The panel of a small sun tracker hangs between a servo and an idle pivot, and this part is the pivot's journal. Measure along the tilt axis from the flat side of the moving cradle, which has an M3 thread on the axis. The fixed post has a 6 mm hole in plastic, from 3.4 to 7.4 mm; its outer 0.4 mm flares to 6.8 mm. An M3 x 12 screw with a 5.6 mm head goes through from outside; its thread in the cradle is 4 mm deep. A 4 mm spring pin stands 9 mm away from the axis.

The joint swings slowly through 120°, dry and without oil. It carries up to 5.5 N from a spring and about 80 N in a knock. The screw has to be done up hard without locking the joint. We need 200 a year.

To let the screw be tight and the joint free, the bush itself is clamped to the cradle and the post turns round it. It is 8.6 mm long with a 0.8 mm flange, so 8.6 - 0.8 - 7.4 leaves 0.4 mm of end play beside the post.

The barrel is 5.9 mm in the 6 mm hole. An 80 N knock over the hole's 3.6 mm of full bore is 80 / (5.9 x 3.6) = 3.8 MPa, light for dry brass on plastic. Free-cutting brass also turns quickly: the whole part is turned, drilled and parted from bar in one chucking.

The 3.2 mm bore passes the screw, which then has 12 - 8.6 = 3.4 mm in the cradle's thread. The 8 mm flange keeps the post from sliding off and stays 3 mm clear of the spring pin. A 0.4 mm chamfer leads the barrel into its hole.

CAD program (CadQuery, mm):

```python
"""Pivot bush, standing on its flange: Z runs toward the cradle, whose flat side is at z = BUSH_L."""

import cadquery as cq

LEAD_IN = 0.4
INSERTS = {"M2": (2, 3), "M2.5": (2.5, 4), "M3": (3, 4)}  # threaded inserts: thread, length
SHAFT_TIP = 32.5
HORN_WEB = 1
HORN_FACE = SHAFT_TIP + HORN_WEB  # over the servo's bottom
POST_OUT = 19.9
FAR_HEAD_OUT = 24.9
BUSH_D = 5.9
BUSH_BORE = 3.2
BUSH_FLANGE_D = 8
BUSH_FLANGE_T = 0.8
BUSH_END_PLAY = 0.4
HORN_PROUD = 0.4
TILT_SERVO_Y = HORN_FACE - POST_OUT - HORN_PROUD
POCKET_FLOOR = TILT_SERVO_Y + 0.3
CRADLE_FAR = POCKET_FLOOR + INSERTS["M3"][1]
BUSH_L = FAR_HEAD_OUT + BUSH_END_PLAY + BUSH_FLANGE_T - CRADLE_FAR

bush = (
    cq.Workplane("XY")
    .circle(BUSH_FLANGE_D / 2)
    .extrude(BUSH_FLANGE_T)
    .faces(">Z")
    .workplane()
    .circle(BUSH_D / 2)
    .extrude(BUSH_L - BUSH_FLANGE_T)
    .faces(">Z")
    .edges()
    .chamfer(LEAD_IN)
    .faces(">Z")
    .workplane()
    .hole(BUSH_BORE)
)

result = bush
```
